A robot's right drive wheel hangs on a swing arm, and this piece holds the arm in the chassis. Height and fore-aft sizes are in mm from the raised axle; x is the distance from the robot's middle plane.
- Arm: 4 mm pivot pin, 79 ahead and 7 below; body from x 86 to 113.5, round above the axle with 20.5 radius; boss at the pivot out to x 116, and at the axle, 19 across, out to x 118; drops 18°.
- Its 7 mm peg, 43 ahead and 22 up, points inward and can serve as a stop. The motor, 28 across, also leaves inward, 59 ahead and 12 up.
- Tyre: 72 diameter, x 120 to 138; throws up dust.
- An extension spring, 8 across, pulls 31 N from the arm's horn, 77 ahead, 31 up, x 110.5.
- Wheel load up to 79 N.
- A microswitch, 19.8 × 10.2 × 6.4, must report the drop; the horn's round end, 4 radius, x 86 to 105.8, can press it.
- Fixed from below by three 2.9 screws to chassis seats 14 below the axle: x 76, 26 ahead; x 126.5, 80 ahead; x 129, 47 behind.
- 20 a year.

Pivot, spring anchor, both stops and wheel cover belong in one piece, because their positions set the wheel's travel. Sintered PA12 gives that shape without a tool.

The pivot pin sits in two bosses 40 mm apart overall, reamed in line 0.05 mm under size, so the arm leans very little. The upper stop is a block right above the axle. The wheel's load goes through it into the roof, and the pivot takes mainly the twist from the overhung wheel. The lower stop is the rear edge of the opening through which the motor leaves; the arm's peg meets it after 18°.

The spring hooks into a grooved pin, and a 5 mm rib leads its 31 N into the roof. A slot in the roof lets the spring be hooked in from above.

The fender has an inside radius of 37.5 mm, 1.5 mm clear of the raised tyre, and a closed 2.5 mm outer wall that keeps the wheel away from leads. Alone it would not hold the tyre's dust: the wheel's room would be open to the arm's, and from there the 10 × 89 mm spring slot and the gap round the motor lead into the robot. So a 2 mm wall from x 116.5 to 118.5 parts the two rooms, 1.5 mm clear of the tyre. Its slot for the axle's boss is 24 mm wide, open below, and reaches 12 mm above the axle, which leaves the boss at least 2 mm all the way down. Tape 15 mm wide shuts the spring slot once the spring is in. The gap round the motor stays open, because the motor swings in it, and so does the 8 mm hole for the switch's leads: some dust will still reach them past the axle's boss and from below, where the arm's room is open, and a run on a dusty floor must show whether that is little enough. The switch hangs from a block with slotted holes, so it can be set. Three ears take the screws from below.

CAD program (FreeCAD, mm):

```python
"""Module housing right."""

import math
import FreeCAD as App
import Part
from FreeCAD import Vector

WALL = 2.5  # sintered shells
M3_CLEAR = 3.4
PLASTIC_PRESS = 0.05
FLOOR_Z = 19
FLOOR_TOP = 22
WHEEL_D = 72
AXLE_Z = WHEEL_D / 2
MODULE = 0.7
PINION_TEETH = 12
WHEEL_TEETH = 48
CENTRES = MODULE * (PINION_TEETH + WHEEL_TEETH) / 2
IDLERS = [(-2 * CENTRES, 0), (-CENTRES, 0)]
MOTOR_SLANT = 145  # from the first idler to the motor
MOTOR_AT = (IDLERS[0][0] + CENTRES * math.cos(math.radians(MOTOR_SLANT)), CENTRES * math.sin(math.radians(MOTOR_SLANT)))
MOTOR_D = 27.7
CASE_R = 20.5
PIVOT, PIVOT_D, PIVOT_X, DROP = (-79, -7), 4, (80.5, 120.5), 18
HORN = (-77, 31)
HORN_END_X = 105.8
DROP_PEG = (-43, 22)
DROP_PEG_D = 7
SPRING_X = 110.5
SPRING_ANCHOR_Y = -2
SPRING_D = 8
HOOK_PIN_D = 5.5
HOOK_GROOVE_D = 4
ANCHOR_RIB_Y, ANCHOR_RIB_T = (-38, 32), 5
HOUSING_X, HOUSING_INSIDE_X, FENDER_X, HOUSING_FRONT, FENDER_R = (82, 119.5), (85.5, 116.5), 140, -90, 40
FENDER_WALL_X = FENDER_X + WALL  # its outer wall shuts the wheel in
DIVIDER_X, AXLE_SLOT_R = HOUSING_INSIDE_X[1] + 2, 12  # a wall up to here keeps the tyre's dust out of the arm's room; the axle's boss drops through its slot
MODULE_EARS = [((76, -26), (1, 0)), ((126.5, -80), (-1, 0)), ((129, 47), (0, -1))]  # x, y of the screw, and the way from it to the housing
MODULE_SCREWS = [at for at, _ in MODULE_EARS]
EAR_W = 11
EAR_L = 8
DROP_SWITCH_AT = (95.7, -52.9, 34.9)  # x, y, z of its upper face
DROP_LEAD_HOLE = (-24, 26)
SWITCH_HOLES = 9.5
SWITCH_SET = 1


def slab(x, y, z):
    """A box between two values on each axis."""
    return Part.makeBox(abs(x[1] - x[0]), abs(y[1] - y[0]), abs(z[1] - z[0]), Vector(min(x), min(y), min(z)))


def posts(points, d, z0, z1):
    """Upright cylinders at points in plan."""
    return [Part.makeCylinder(d / 2, abs(z1 - z0), Vector(x, y, min(z0, z1))) for x, y in points]


def rods(points, d, x0, x1):
    """Cylinders along x at points y, z."""
    return [Part.makeCylinder(d / 2, abs(x1 - x0), Vector(min(x0, x1), y, z), Vector(1, 0, 0)) for y, z in points]


def about(middle, size):
    """The two ends of a size about its middle."""
    return middle - size / 2, middle + size / 2


def turned(point, centre, angle):
    """A point in a plane, turned about a centre."""
    c, s, u, v = math.cos(math.radians(angle)), math.sin(math.radians(angle)), point[0] - centre[0], point[1] - centre[1]
    return centre[0] + u * c - v * s, centre[1] + u * s + v * c


def ear(at, way, z0, z1):
    """An ear of the left module housing, round about its screw."""
    centre = Vector(at[0], at[1], z0)
    along = Vector(way[0], way[1], 0)
    across = Vector(-way[1], way[0], 0) * (EAR_W / 2)
    arc = Part.Arc(centre + across, centre - along * (EAR_W / 2), centre - across).toShape()
    sides = Part.makePolygon([centre - across, centre - across + along * EAR_L, centre + across + along * EAR_L, centre + across])
    return Part.Face(Part.Wire([arc] + sides.Edges)).extrude(Vector(0, 0, z1 - z0))


def switch_slots(at, z0, z1):
    """For the two screws of a microswitch, which is set along y."""
    slots = []
    r = 2.4 / 2
    y0, y1 = about(at[1], 2 * SWITCH_SET)
    for x in about(at[0], SWITCH_HOLES):
        outline = Part.Wire([
            Part.Arc(Vector(x + r, y1, z0), Vector(x, y1 + r, z0), Vector(x - r, y1, z0)).toShape(),
            Part.LineSegment(Vector(x - r, y1, z0), Vector(x - r, y0, z0)).toShape(),
            Part.Arc(Vector(x - r, y0, z0), Vector(x, y0 - r, z0), Vector(x + r, y0, z0)).toShape(),
            Part.LineSegment(Vector(x + r, y0, z0), Vector(x + r, y1, z0)).toShape(),
        ])
        slots.append(Part.Face(outline).extrude(Vector(0, 0, z1 - z0)))
    return slots


def hook_pin(at):
    """A pin with a groove for a hook of the suspension spring."""
    return rods([at], HOOK_PIN_D, HORN_END_X, SPRING_X - 1) + rods([at], HOOK_GROOVE_D, SPRING_X - 1, SPRING_X + 1) + rods([at], HOOK_PIN_D, SPRING_X + 1, SPRING_X + 4)


def make_module_housing_left():
    floor, roof = FLOOR_Z - AXLE_Z, FENDER_R - WALL
    slot_end = turned(DROP_PEG, PIVOT, -DROP)[0] + DROP_PEG_D / 2

    def side(radius, front, x0, x1):
        corners = [Vector(x0, front, floor), Vector(x0, radius, floor), Vector(x0, radius, 0)]
        if front < -radius:  # flat roof ahead of the axle
            corners = [Vector(x0, 0, radius), Vector(x0, front, radius)] + corners
            middle = Vector(x0, radius * math.sqrt(0.5), radius * math.sqrt(0.5))
        else:
            corners = [Vector(x0, front, 0)] + corners
            middle = Vector(x0, 0, radius)
        arc = Part.Arc(corners[-1], middle, corners[0]).toShape()
        return Part.Face(Part.Wire(Part.makePolygon(corners).Edges + [arc])).extrude(Vector(x1 - x0, 0, 0))

    housing = side(FENDER_R, HOUSING_FRONT, *HOUSING_X)
    housing = housing.fuse(side(FENDER_R, -FENDER_R, HOUSING_X[1], FENDER_WALL_X)).removeSplitter()
    housing = housing.cut(side(roof, HOUSING_FRONT + WALL, *HOUSING_INSIDE_X))
    housing = housing.cut(side(roof, -roof, DIVIDER_X, FENDER_X))
    housing = housing.cut(side(AXLE_SLOT_R, -AXLE_SLOT_R, HOUSING_INSIDE_X[1], DIVIDER_X))

    stop = slab((HOUSING_INSIDE_X[0], HORN_END_X), about(SPRING_ANCHOR_Y - 1, 8), (CASE_R, roof + 0.5))  # upper stop of the arm
    housing = housing.fuse(stop).removeSplitter()

    # a rib leads the spring's pull into the roof
    rib_points = [(ANCHOR_RIB_Y[0], FENDER_R), (SPRING_ANCHOR_Y - 5, CASE_R + 2), (ANCHOR_RIB_Y[1], CASE_R + 2), (ANCHOR_RIB_Y[1], FENDER_R)]
    rib_outline = Part.makePolygon([Vector(HORN_END_X - ANCHOR_RIB_T, y, z) for y, z in rib_points + rib_points[:1]])
    rib = Part.Face(rib_outline).extrude(Vector(ANCHOR_RIB_T, 0, 0))
    rib = rib.common(side(roof + 0.5, HOUSING_FRONT, HORN_END_X - ANCHOR_RIB_T, HORN_END_X))
    housing = housing.fuse(rib).removeSplitter()

    added = hook_pin((SPRING_ANCHOR_Y, HORN[1]))
    added.append(slab(about(DROP_SWITCH_AT[0], 16), about(DROP_SWITCH_AT[1], 8), (DROP_SWITCH_AT[2], roof)))
    added += rods([PIVOT], 9, PIVOT_X[0], HOUSING_X[0]) + rods([PIVOT], 9, HOUSING_X[1], PIVOT_X[1])
    added += [ear(at, way, floor, floor + FLOOR_TOP - FLOOR_Z) for at, way in MODULE_EARS]
    housing = housing.fuse(added).removeSplitter()

    # the spring is hooked through this, and tape then shuts it
    opening = slab(about(SPRING_X + 0.5, SPRING_D + 2),
                   about((HORN[0] + SPRING_ANCHOR_Y) / 2, SPRING_ANCHOR_Y - HORN[0] + 14),
                   (FENDER_R - WALL - 1, FENDER_R))
    opening = opening.makeFillet(4, [e for e in opening.Edges if e.BoundBox.ZLength > WALL])

    cuts = [opening]
    cuts.append(slab((HOUSING_X[0] - 2, HOUSING_INSIDE_X[0]), (MOTOR_AT[0] - MOTOR_D / 2 - 0.7, slot_end), (floor, MOTOR_AT[1] + MOTOR_D / 2 + 1)))  # its rear edge is the lower stop
    cuts += rods([PIVOT], PIVOT_D - PLASTIC_PRESS, *PIVOT_X) + rods([DROP_LEAD_HOLE], 8, HOUSING_X[0], HOUSING_INSIDE_X[0]) + posts(MODULE_SCREWS, M3_CLEAR, floor, 0)
    cuts += switch_slots(DROP_SWITCH_AT, DROP_SWITCH_AT[2], FENDER_R)
    return housing.cut(cuts).removeSplitter()


piece = make_module_housing_left()

result = piece.mirror(Vector(0, 0, 0), Vector(1, 0, 0))
Part.show(result)
```
